A gripper frame tilts through about 9° on this shaft, which joins it to the head of a palletizing robot. The shaft passes through a block 130 mm wide with a reamed 12 mm bore, where an M6 set screw at the middle keeps it from turning. Outside the block it carries two ball bearings with 12 mm bore, 10 mm wide, whose outer faces lie 78 mm to each side of the block's middle. When the wrist stops hard, one bearing presses on it with up to 3.1 kN. The bearings must not walk off the ends, and the shaft must come out for service without a press. Production is 150 robots a year, with one shaft each.

The load acts close to the block: a bearing's middle is at 73 mm and the block ends at 65 mm, so the lever is only 8 mm. That bends the shaft with 3,100 × 8 = 25 N m, or about 146 MPa at 12 mm diameter. C45 carries this without hardening.

It is a plain rod, faced and grooved at both ends, milled flat under the screw and then ground to 11.99 mm. That slides by hand through the reamed bore and both bearings. A shoulder would have needed thicker bar and allowed assembly from one side only.

The set screw bears on a flat at the shaft's middle, 0.5 mm deep and 10 mm long. On the round surface it would raise a burr, and the bore leaves only about 0.01 mm of play for that to pass: the shaft would go in by hand but might not come out that way. The flat is 4.8 mm wide, enough for the screw's 4 mm point, and keeps the burr below the surface. The fitter turns the shaft until the flat shows in the screw's hole.

Circlip grooves, 11.5 mm in diameter and 1.1 mm wide, start exactly at the bearings' outer faces. Beyond each is 2.4 mm of shaft, end chamfer included, to support the ring, which makes the shaft 163 mm long. The 0.5 mm end chamfers guide it in. It is blackened, as a thicker coat would spoil the fit.

The model, in CadQuery:

```python
"""Pivot shaft."""

import cadquery as cq

LEAD = 0.5  # lead-in chamfer at each end
PLATE_T = 12
CLIP_W = 1.1
ROD_PIN, ROD_GROOVE = 12, 11.5
PIVOT_D, PIVOT_GROOVE = ROD_PIN, ROD_GROOVE  # the shaft takes the same circlips as the 12 mm pins at the rods of the gripper's air cylinders
UPRIGHT_Y = 66
FLAT_DEPTH, FLAT_L = 0.5, 10  # the set screw's burr stays below the ground surface here

PIVOT_SEAT, PIVOT_END = UPRIGHT_Y + PLATE_T, UPRIGHT_Y + PLATE_T + 3.5

r = PIVOT_D / 2 - 0.005
half = [(r, PIVOT_SEAT), (PIVOT_GROOVE / 2, PIVOT_SEAT), (PIVOT_GROOVE / 2, PIVOT_SEAT + CLIP_W), (r, PIVOT_SEAT + CLIP_W), (r, PIVOT_END - LEAD), (r - LEAD, PIVOT_END), (0, PIVOT_END)]
shaft = (
    cq.Workplane("XZ")
    .polyline([*half, *[(x, -z) for x, z in half[::-1]]])
    .close()
    .revolve(360, (0, 0, 0), (0, 1, 0))
)
flat = (
    cq.Workplane("XY")
    .box(PIVOT_D, PIVOT_D, FLAT_L)
    .translate((FLAT_DEPTH - r - PIVOT_D / 2, 0, 0))
)
shaft = shaft.cut(flat)  # flat for the set screw

result = shaft
```
